- Wall between a conveyor trough and the coolant tank beside it. Coolant normally crosses through a screened duct; if the screen blinds, it must spill into the tank.
- Places are from the front joint / down from the rim. The wall runs 2,158 mm to the bend; the trough is 235 mm deep.
- Duct: 150 x 50 mm, corner radius 10, centred at 1,268 / 137.5 mm, carried by the wall.
- Spill basket in the tank: 510 mm long, centred at 918 mm.
- On the trough side: shield 33 to 38 mm down, chain rails 93 to 103 and 170 to 180 mm down.
- Levels: pump starts at 110 mm down; the trough leaks from 57 mm down. Spill flow 40 l/min.
- Jam: 6.35 kN along the trough at the duct's free end, 392 mm inboard. The duct's other support is 280 mm outboard.
- Abrasive emulsion. 60 a year.

Two openings decide this wall: one for the duct and one for the overflow. Both are laser-cut in a flat 5 mm S235 plate, 2,158 x 235 mm, painted with the casing.

The duct's window has 0.2 mm of play all round for welding, and sits between the two chain rails. In a jam the duct levers on the wall with 6.35 x 672 / 280 = 15.2 kN, in the plate's own plane. On an edge 50 mm high and 5 mm thick that is 61 MPa, even before the weld helps.

The overflow is a row of 40 slots, 5 x 30 mm, between shield and upper rail. Its sill is 85 mm below the rim, 25 mm above the pump's starting level, so it stays dry in normal work. The slots add up to 200 mm of sill. At 40 l/min the coolant stands about 15 mm over it, 70 mm below the rim and 13 mm under the first leak; this is still to be tested. The row is 473 mm long and so ends within the basket.

The part in build123d (millimetres):

```python
"""Tank side wall. It has the window for the coolant duct, and a grate that spills 100 l/min into the tank's basket before a blinded screen can flood the trough."""

from build123d import *

DEPTH = 235
WALL_T = 5
JOINT_Y = 2420
JOINT_GAP = 4
MIDDLE_Y = JOINT_Y + JOINT_GAP / 2
BEND_Y = 4580
MIDDLE_L = BEND_Y - MIDDLE_Y
AXIS_DEPTH = 137.5
DUCT_Y = 3690
DUCT_W = 150
DUCT_H = 50
DUCT_T = 5
DUCT_R = 2 * DUCT_T
SPILL_Y, SPILL_SILL, SPILL_W, SPILL_H, SPILL_PITCH, SPILLS = 3340, -85, 5, 30, 12, 40

with BuildPart() as wall:
    with BuildSketch(Plane.YZ):
        Rectangle(MIDDLE_L, DEPTH, align=(Align.MIN, Align.MAX))
        with Locations((DUCT_Y - MIDDLE_Y, -AXIS_DEPTH)):
            RectangleRounded(DUCT_W + 0.4, DUCT_H + 0.4, DUCT_R, mode=Mode.SUBTRACT)
        with Locations((SPILL_Y - MIDDLE_Y, SPILL_SILL + SPILL_H / 2)), GridLocations(SPILL_PITCH, 0, SPILLS, 1):
            Rectangle(SPILL_W, SPILL_H, mode=Mode.SUBTRACT)
    extrude(amount=WALL_T / 2, both=True)

result = wall.part
```
